The moving heart of a 280 bar rotary actuator: it turns oil pressure into 4,500 N m at most. Lengths are from the chambers' middle, front positive.
- Chambers: bore 148, two opposed abutments reaching in to 115, 80 mm between end faces. The abutments' flanks lie 14 mm off the radial line at ±60° from level, where the stroke ends; their inner corners are cut back 4 mm, to clear the vanes' root radii. Only the two upper chambers have ports: upright, 12 mm wide, 40 mm to each side and 20 mm behind the middle.
- The ports shut near the end of travel; the oil then trapped must escape slowly.
- Bearings: oil-fed bores, 79.92 mm, from 54 to 112 at both ends. Thrust is taken between the hub's ends and the chambers' end faces, each with an oil-fed ring groove 90 to 98 mm across. Seals for an 80 mm shaft reach to 136 in front and 126 behind.
- Front: a flange with a 1:30 taper bore, 75 mm at 224, back end at 139, its disc from 202 to 224. It is floated on and off by oil injected from the shaft's end. The drive-up spindle, and afterwards a plug with a 25 mm collar, screw into an M20x1.5 port there.
- Rear: a coupling of 10 mm bore, from 143 to 151, inside a bracket that starts at 133 with a 56 mm bore.
- Flange loads: 8.5 kN sideways, 40 kN along.
- Twelve a year.

Any joint between vanes and shaft would work loose under reversing torque, so both are one piece of 42CrMo4. It is turned, the chambers are milled from both sides, and the journals are ground between centres.

Each vane takes 16.5 × 80 × 28 MPa = 37 kN. At 28 mm thick it bends at about 29 MPa, with 4 mm root radii. Just behind the flange, where it is 78 mm thick, the shaft sees 48 MPa in torsion. Hub and vane tips are coated and run with 0.045 mm of gap, unsealed.

Two 10 mm cross holes feed the lower chambers from the upper ones, which also balances the side forces. They lie close to the vanes, so they stay partly open up to the stop. A shallow notch in each vane's tip lets the trapped oil out and cushions the end of travel.

The taper seat is 0.1 mm larger than the flange's bore. A slanting duct leads injected oil from the shaft's end to a groove 13 mm behind the flange's face.

CAD program (FreeCAD, mm):

```python
"""Rotor. Shaft and vanes in one, along z, the vanes along x, with a centre hole at each end. z runs forward from the chambers' middle, y up."""

import FreeCAD as App
import Part
from FreeCAD import Vector
from math import asin, atan2, cos, degrees, radians, sin, sqrt, tan

LEAD = 0.5  # chamfers on stub, neck and shaft end
TIP_GAP, JOURNAL_GAP, END_GAP = 0.045, 0.025, 0.02  # at vane and abutment tips, journals and thrust faces
COAT = 0.04  # not drawn; the gaps are over it: 0.08 of coat in all at hub and vane tips, 0.04 at each thrust face and in each bearing bore, which is 79.92 with it; the journals stay bare
STATOR_T = 72
PILOT_H = 4
BORE_D = 148
HUB_D = 115
CHAMBER_L = STATOR_T + 2 * PILOT_H
PORT_Y = 20
VANE_T, VANE_ROOT, VANE_RELIEF = 28, 4, 0.02  # the vanes' ends stand back from the hub's, which alone take thrust
CROSS_ANGLE, CROSS_Z, CROSS_D = 21.5, 20, 10  # close to the vanes, so that the lower chambers reach the cushion notch right up to the stop
NOTCH_D, NOTCH_DEPTH = 4, 1  # cushion notch in each vane's tip: so deep at the flank, running out at the middle
JOURNAL_D, SHOULDER_Z, JOURNAL_LEAD = 80, 138.5, 2.5
TAIL_Z, NECK_D, NECK_Z, STUB_D, STUB_Z, STUB_CENTRE_D = -131, 30, -140, 10, -153, 5
SHAFT_ROOT = 0.8
FLANGE_FACE = 224
SHAFT_D, SHAFT_END = 75, FLANGE_FACE - 0.5
TAPER, TAPER_GRIP = 30, 0.1  # 1 in 30; driven up 3 mm, which is 0.1 of interference
CENTRE_D, PLUG_SEAT_D, PLUG_SINK = 31, 27, 10  # 60 degree centre hole, with the injection port in it
INJECTION_Z, INJECTION_D, INJECTION_GROOVE = 211, 4, 0.8  # under the disc, which grips hardest and must float first
INJECTION_PORT_L, INJECTION_DUCT_D, INJECTION_DUCT_L, INJECTION_SLANT = 36.5, 3.8, 45, 45  # the duct slants back to the port, past its thread
THREADS = {
    "M3": (3, 0.5, 2.5), "M4": (4, 0.7, 3.3), "M5": (5, 0.8, 4.2), "M6": (6, 1, 5), "M8": (8, 1.25, 6.8),
    "M12": (12, 1.75, 10.2), "M20": (20, 2.5, 17.5), "M8x1": (8, 1, 7), "M10x1": (10, 1, 9), "M12x1.5": (12, 1.5, 10.5),
    "M20x1.5": (20, 1.5, 18.5), "M22x1.5": (22, 1.5, 20.5), "M30x2": (30, 2, 28), "M33x1.5": (33, 1.5, 31.5), "3/4-20": (19.05, 1.27, 17.8),
    "G1/4": (13.16, 1.337, 11.8), "G1/2": (20.96, 1.814, 19), "G3/4": (26.44, 1.814, 24.5),
}
UP = Vector(0, 0, 1)
SIDES = (1, -1)


def polar(r, angle):
    return r * cos(radians(angle)), r * sin(radians(angle))


def contour(corners):
    """Corners (x, y), (x, y, "C", chamfer) or (x, y, "R", radius) as (x, y, r): r is the arc that ends there, + to the left, 0 for a line."""
    path = []
    for k, (x, y, *blend) in enumerate(corners):
        if not blend:
            path.append((x, y, 0))
            continue
        here = Vector(x, y, 0)
        back, on = ((Vector(*corners[i % len(corners)][:2], 0) - here).normalize() for i in (k - 1, k + 1))
        kind, size = blend
        leg = size if kind == "C" else size / tan(back.getAngle(on) / 2)
        start, end = here + back * leg, here + on * leg
        path += [(start.x, start.y, 0), (end.x, end.y, 0 if kind == "C" else size if on.cross(back).z > 0 else -size)]
    return path


def outline(path, y_dir):
    """Face inside a path, drawn with its x along x and its y along y_dir."""
    edges = []
    for (ax, ay, _), (bx, by, r) in zip(path[-1:] + path, path):
        a, b = Vector(ax, 0, 0) + y_dir * ay, Vector(bx, 0, 0) + y_dir * by
        if r:
            chord = (b - a).Length
            rise = abs(r) - sqrt(r**2 - (chord / 2) ** 2)
            shift = rise / chord if r > 0 else -rise / chord
            middle = (a + b) * 0.5 + Vector((by - ay) * shift, 0, 0) - y_dir * ((bx - ax) * shift)
            edges.append(Part.Arc(a, middle, b).toShape())
        else:
            edges.append(Part.LineSegment(a, b).toShape())
    return Part.Face(Part.Wire(edges))


def turned(corners):
    """A round piece along z, from the corners of half its section as (radius, z)."""
    return outline(contour(corners), UP).revolve(Vector(0, 0, 0), UP, 360)


def hole(at, out, d, depth, thread=None, length=0, point=140):
    """The room of a drilled hole, with its mouth at a place and out pointing out of the face."""
    r = d / 2
    side = [(r, 0)]
    if thread:
        major = THREADS[thread][0] / 2
        side = [(major, 0), (major, -length), (r, -length)]
    room = turned([(0, 0), *side, (r, -depth), (0, -depth - r / tan(radians(point / 2)))])
    room.Placement = App.Placement(at, App.Rotation(UP, out))
    return room


HUB_R, TIP_R, JOURNAL_R = HUB_D / 2 - TIP_GAP - 2 * COAT, BORE_D / 2 - TIP_GAP - 2 * COAT, JOURNAL_D / 2 - JOURNAL_GAP - COAT
HUB_END = CHAMBER_L / 2 - END_GAP - COAT
VANE_END = HUB_END - VANE_RELIEF
HUB_FACE = [(HUB_R - 1, HUB_END), (HUB_R - 0.5, VANE_END)]  # where the thrust face drops to the vanes' ends
ROOT_ANGLE = degrees(asin((VANE_T / 2 + VANE_ROOT) / (HUB_R + VANE_ROOT)))
NOTCH_FLOOR = sqrt(TIP_R**2 - (VANE_T / 2) ** 2) - NOTCH_DEPTH
NOTCH_SLOPE = degrees(atan2(TIP_R - NOTCH_FLOOR, VANE_T / 2))


def taper_r(z):
    """Radius of the flange's bore; the shaft is TAPER_GRIP larger on the diameter."""
    return (SHAFT_D + (FLANGE_FACE - z) / TAPER) / 2


def seat_r(z):
    return taper_r(z) + TAPER_GRIP / 2


def centre_depth(mouth, end=0):
    return (mouth - end) / 2 / tan(radians(30))


PLUG_Z = SHAFT_END - PLUG_SINK
SHAFT_CENTRE = [(CENTRE_D / 2, SHAFT_END), (PLUG_SEAT_D / 2, SHAFT_END - centre_depth(CENTRE_D, PLUG_SEAT_D)), (PLUG_SEAT_D / 2, PLUG_Z)]
INJECTION_PORT = hole(Vector(0, 0, PLUG_Z), UP, THREADS["M20x1.5"][2], INJECTION_PORT_L, "M20x1.5", 24)
INJECTION_R = seat_r(INJECTION_Z) - INJECTION_GROOVE + INJECTION_D / 2  # the centre of the groove's round; the duct starts square to its flank
INJECTION_HOLE = hole(Vector(INJECTION_R, 0, INJECTION_Z), Vector(cos(radians(INJECTION_SLANT)), 0, sin(radians(INJECTION_SLANT))), INJECTION_DUCT_D, INJECTION_DUCT_L, point=118)


def rotor_corners():
    """The turned shape from the sensor stub to the shaft end."""
    front = [*HUB_FACE, (TIP_R, VANE_END)]
    return [(0, STUB_Z + centre_depth(STUB_CENTRE_D)), (STUB_CENTRE_D / 2, STUB_Z), (STUB_D / 2, STUB_Z, "C", LEAD), (STUB_D / 2, NECK_Z, "R", SHAFT_ROOT), (NECK_D / 2, NECK_Z, "C", LEAD),
            (NECK_D / 2, TAIL_Z, "R", SHAFT_ROOT), (JOURNAL_R - 1, TAIL_Z), (JOURNAL_R, TAIL_Z + JOURNAL_LEAD), (JOURNAL_R, -HUB_END, "R", SHAFT_ROOT),
            *[(r, -z) for r, z in front], *front[::-1], (JOURNAL_R, HUB_END, "R", SHAFT_ROOT), (JOURNAL_R, SHOULDER_Z - JOURNAL_LEAD),
            (seat_r(SHOULDER_Z), SHOULDER_Z), (seat_r(SHAFT_END), SHAFT_END, "C", LEAD), *SHAFT_CENTRE, (0, PLUG_Z)]


x, y = polar(HUB_R, ROOT_ANGLE)
foot, flank = polar(HUB_R + VANE_ROOT, ROOT_ANGLE)[0], VANE_T / 2
chamber = [(BORE_D, flank, 0), (BORE_D, BORE_D, 0), (-BORE_D, BORE_D, 0), (-BORE_D, flank, 0), (-foot, flank, 0), (-x, y, VANE_ROOT), (x, y, -HUB_R), (foot, flank, VANE_ROOT)]
chamber_room = outline(chamber, Vector(0, 1, 0)).extrude(Vector(0, 0, CHAMBER_L))
chamber_room.translate(Vector(0, 0, -CHAMBER_L / 2))

rotor = turned(rotor_corners())
for turn in (0, 180):
    room = chamber_room.copy()
    room.rotate(Vector(0, 0, 0), UP, turn)
    rotor = rotor.cut(room)
rotor = rotor.removeSplitter()

for side in SIDES:
    along = Vector(*polar(1, 90 + side * NOTCH_SLOPE), 0)
    middle = Vector(side * (TIP_R + NOTCH_D / 2), 0, -PORT_Y)
    rotor = rotor.cut(Part.makeCylinder(NOTCH_D / 2, 2 * VANE_T, middle - along * VANE_T, along))
rotor = rotor.removeSplitter()

# cross holes
for side in SIDES:
    along = Vector(*polar(side, side * CROSS_ANGLE), 0)
    middle = Vector(0, 0, side * CROSS_Z)
    rotor = rotor.cut(Part.makeCylinder(CROSS_D / 2, BORE_D, middle - along * (BORE_D / 2), along))
rotor = rotor.removeSplitter()

rotor = rotor.cut(Part.makeTorus(INJECTION_R, INJECTION_D / 2, Vector(0, 0, INJECTION_Z))).removeSplitter()
for room in (INJECTION_PORT, INJECTION_HOLE):
    rotor = rotor.cut(room).removeSplitter()

result = rotor
Part.show(result)
```
